Design the block that stands at the outlet end of a nitrogen flow controller's body and houses its valve, with 6.9 bar gauge inside; 1,500 a year, and 40 mm square bar is in stock. Down from the top face on the valve axis, a cartridge with a 19.88 mm sleeve and an O-ring 20.7 mm across in its groove reaches 30.18 mm and may go only 0.25 mm deeper, while a valve seat with a 13 mm flange and a 10.04 mm spigot, 5 mm long, rests at 35 mm and takes its gas from below. The cartridge's clamp plate needs four 10-32 screws on a 28.6 mm square in the top; on a gas axis 38.15 mm down, the body's 21 mm bore meets one side and an outlet plate with a 12 mm hole and its own O-ring the other, 37 mm apart, all clamped by four 1/4-28 screws on a 28.6 mm square.

Gas has to enter under the seat and leave above it, while both connections lie on one axis. Two straight 7 mm holes do this. The inlet hole is 6.5 mm below the axis, still within the body's 21 mm bore, and runs into the well under the seat. The outlet hole is 7.5 mm above the axis, so a recess 23 mm wide and 4 mm deep links it to the plate's central hole.

From the top, a 20 mm bore ends at 30.43 mm and continues at 18 mm. That step stops the cartridge after 0.25 mm of extra travel. Below it, a 10 mm bore takes the seat's spigot as a press fit. The 0.8 mm chamfer at the top leads the O-ring in.

The thinnest wall is 0.95 mm, between the 20 mm bore and a clamp screw's hole. It sees about 0.69 × 20 / (2 × 0.95) = 7 MPa, which 316L carries easily. The block is milled from bar and passivated. The body's end is flat, so the groove for that joint is cut here, 1.5 mm deep for 2 mm cord.

The model, in FreeCAD:

```python
"""Valve block."""

import FreeCAD as App
import Part
from FreeCAD import Vector

M2_5 = (2.5, 0.45)
M3 = (3, 0.5)
M4 = (4, 0.7)
UNF_10 = (4.83, 0.794)
UNF_QUARTER = (6.35, 0.907)
CLEAR = {M2_5: 2.9, M3: 3.4, M4: 4.5, UNF_10: 5.2, UNF_QUARTER: 6.7}
EDGE = 0.3
REAM_STOCK = 0.2
SIDE = 38.1
BOLT_PITCH, BOLT_DEPTH = 28.6, 9
MOUNT_OUT = (6, 4)
UNDER = max(MOUNT_OUT) + M4[0]
AXIS = UNDER + SIDE / 2
GLAND_D = 28
GLAND_W = 2.8
GLAND_DEPTH = 1.5
BLOCK_ARROW, ARROW_DROP, ENGRAVE = (0, 25, 3.5, 6, 7), 3, 0.2
BLOCK_L, BLOCK_H = 37, 57.2
BLOCK_TOP = UNDER + BLOCK_H
CHAMBER_D, SUMP_D, CHAMBER_DEPTH, CHAMBER_LEAD, RISER_D, RISER_DEPTH = 20, 18, 35, 0.8, 10, 49
PORT_D, PORT_DROP, PORT_RISE, PLENUM_D, PLENUM_DEPTH = 7, 6.5, 7.5, 23, 4
PRELOAD = 0.18
TRIM_IN = 0.25
SEAT_H = 3
SEAT_SPIGOT = 5
HEAD_H = 4.5
RING_H = 2.5
RIM_Z = SEAT_H - CHAMBER_DEPTH
SPRING_Z = RIM_Z + HEAD_H - PRELOAD
SLEEVE_Z = SPRING_Z - RING_H
TOP = Vector(0, 0, 0)
DOWN = Vector(0, 0, -1)
RIGHT = Vector(1, 0, 0)
LEFT = Vector(-1, 0, 0)


def tap_drill(thread):
    return round((thread[0] - thread[1]) * 20) / 20


def tapped(thread, depth, at):
    return [
        Part.makeCylinder(thread[0] / 2, depth, at, DOWN),
        Part.makeCylinder(tap_drill(thread) / 2, depth + 2 * thread[1], at, DOWN),
    ]


def bolt_square():
    half = BOLT_PITCH / 2
    return [(a, b) for a in (-half, half) for b in (-half, half)]


def gland(at):
    """The groove of a joint's O-ring."""
    outer = Part.makeCylinder((GLAND_D + GLAND_W) / 2, GLAND_DEPTH, at, LEFT)
    return outer.cut(Part.makeCylinder((GLAND_D - GLAND_W) / 2, GLAND_DEPTH, at, LEFT))


def arrow_points(z, x, length, width, head_l, head_w):
    tip, tail = x - length / 2, x + length / 2
    half = [(tip + head_l, head_w / 2), (tip + head_l, width / 2), (tail, width / 2)]
    return [(tip, z)] + [(a, z - b) for a, b in half] + [(a, z + b) for a, b in reversed(half)]


def flow_arrow(z, sizes):
    """The grooves that engrave the outline of the flow arrow into the back face."""
    points = [Vector(a, SIDE / 2, b) for a, b in arrow_points(z, *sizes)]
    vees = []
    for start, end in zip(points, points[1:] + points[:1]):
        line = end - start
        out = Vector(0, ENGRAVE, 0)
        across = Vector(0, 1, 0).cross(line).normalize() * ENGRAVE
        corners = [start + out, start - across, start - out, start + across]
        vee = Part.Face(Part.makePolygon(corners + corners[:1]))
        vees.append(vee.extrude(line))
    return vees


axis = AXIS - BLOCK_TOP
inlet = Vector(BLOCK_L / 2, 0, axis)
outlet = Vector(-BLOCK_L / 2, 0, axis)

block = Part.makeBox(BLOCK_L, SIDE, BLOCK_H, Vector(-BLOCK_L / 2, -SIDE / 2, -BLOCK_H))
block = block.makeChamfer(EDGE, block.Edges)

cuts = [
    Part.makeCylinder(SUMP_D / 2, CHAMBER_DEPTH, TOP, DOWN),
    Part.makeCylinder(RISER_D / 2, CHAMBER_DEPTH + SEAT_SPIGOT + 0.5, TOP, DOWN),
    Part.makeCylinder(CHAMBER_D / 2, TRIM_IN - SLEEVE_Z, TOP, DOWN),  # its step stops the cartridge before the iron core in it can drive the valve's rubber pad into the seat
    Part.makeCylinder((RISER_D - REAM_STOCK) / 2, RISER_DEPTH, TOP, DOWN),
    Part.makeCone(CHAMBER_D / 2 + CHAMBER_LEAD, CHAMBER_D / 2, CHAMBER_LEAD, TOP, DOWN),
]
for x, y in bolt_square():
    cuts += tapped(UNF_10, BOLT_DEPTH, Vector(x, y, 0))
for y, z in bolt_square():
    cuts.append(Part.makeCylinder(CLEAR[UNF_QUARTER] / 2, BLOCK_L, inlet + Vector(0, y, z), LEFT))
cuts.append(Part.makeCylinder(PORT_D / 2, BLOCK_L / 2, inlet - Vector(0, 0, PORT_DROP), LEFT))
cuts.append(Part.makeCylinder(PLENUM_D / 2, PLENUM_DEPTH, outlet, RIGHT))
cuts.append(Part.makeCylinder(PORT_D / 2, BLOCK_L / 2, outlet + Vector(0, 0, PORT_RISE), RIGHT))
cuts.append(gland(inlet))
cuts += flow_arrow(axis - ARROW_DROP, BLOCK_ARROW)

for tool in cuts:
    block = block.cut(tool)

result = block.removeSplitter()
Part.show(result)
```
